Where a drone's arm enters its motor pod, the tube's open end has to be shut round the lead that feeds the motor controller. Water from washing must reach neither the tube nor the controller's tub.

From the tube's end, on the tube's axis:

- The tube is 35 mm outside and 33 mm inside.
- Past its end, a 35 mm round seat in two halves runs on for 4 mm to the edge of the tub. There a wall closes the upper half, and the edge of the tub's deck, 3 mm thick, crosses the lower half from 0.5 mm below the axis; under the deck the seat is open to the tub. The halves leave a 1 mm gap at each side, and between wall and deck.
- One round lead, 7 mm thick, passes 10.5 mm below the axis. One end already carries a plug and the other is potted into the controller, so both are wider than the lead.
- It is fitted by hand before the seat closes, and comes off when a pod is changed.
- Agricultural chemicals, sun and dust.
- 2,400 a year.

Three leaks have to be stopped: the tube's bore, the gap between the seat's halves, and the lead. One soft plug can do all three, so it is pressed in EPDM, which stands weather and water.

The plug end is 33.6 mm across for the 33 mm bore and 7 mm long. It is a skirt with a 2.5 mm wall, so it gives way when pushed in by hand.

The flange is 35.6 mm across and 4.5 mm thick. The seat leaves it 35 mm and 4 mm, so the closing halves squeeze it all round, the tube's end presses its rim against the wall, and rubber bulges across the 1 mm gaps at the sides. Behind the deck's edge lies the tube's open bore, so there only the flange's own stiffness presses it on, as it is 0.5 mm too thick for its room. Whether that keeps washing water out of the tub has still to be tried with a hose on a first pod.

The lead's hole is 6.8 mm, 0.2 mm under the lead, and just fits inside the skirt. Neither end of the lead can pass it, so the bung is slit with a knife from the hole outward and laid round the lead. The squeeze closes the cut.

CAD program (FreeCAD, mm):

```python
"""Pod bung. Shuts the outer tube round the controller's lead; its flange seals in the two-part seat and on the edge of the tub's deck, and so shuts the tub. z = 0 is the tube's end, and x points down.
A knife cut, through which the lead is laid in, closes up"""

import FreeCAD as App
import Part
from FreeCAD import Vector

OUTER_D = 35
TUBE_WALL = 1.0
LEAD_D = 7
POD_BUNG_FLANGE = 4.5
POD_BUNG_L = 7
POD_BUNG_WALL = 2.5
POD_LEAD_Z = -10.5
RUBBER_GRIP = 0.3


def holes(shape, places, d):
    """Through holes along z."""
    return shape.cut([Part.makeCylinder(d / 2, 400, Vector(x, y, -200)) for x, y in places])


flange, r = OUTER_D / 2 + RUBBER_GRIP, OUTER_D / 2 - TUBE_WALL + RUBBER_GRIP
b, end = r - POD_BUNG_WALL, -POD_BUNG_L

p = Part.makeCylinder(flange, POD_BUNG_FLANGE)
plug = Part.makeCylinder(r, POD_BUNG_L - 0.8, Vector(0, 0, end + 0.8))
tip = Part.makeCone(r - 0.8, r, 0.8, Vector(0, 0, end))
p = p.multiFuse([plug, tip]).removeSplitter()
p = p.cut(Part.makeCylinder(b, POD_BUNG_L, Vector(0, 0, end)))
p = holes(p, [(-POD_LEAD_Z, 0)], LEAD_D - 0.2)

result = p.removeSplitter()
Part.show(result)
```
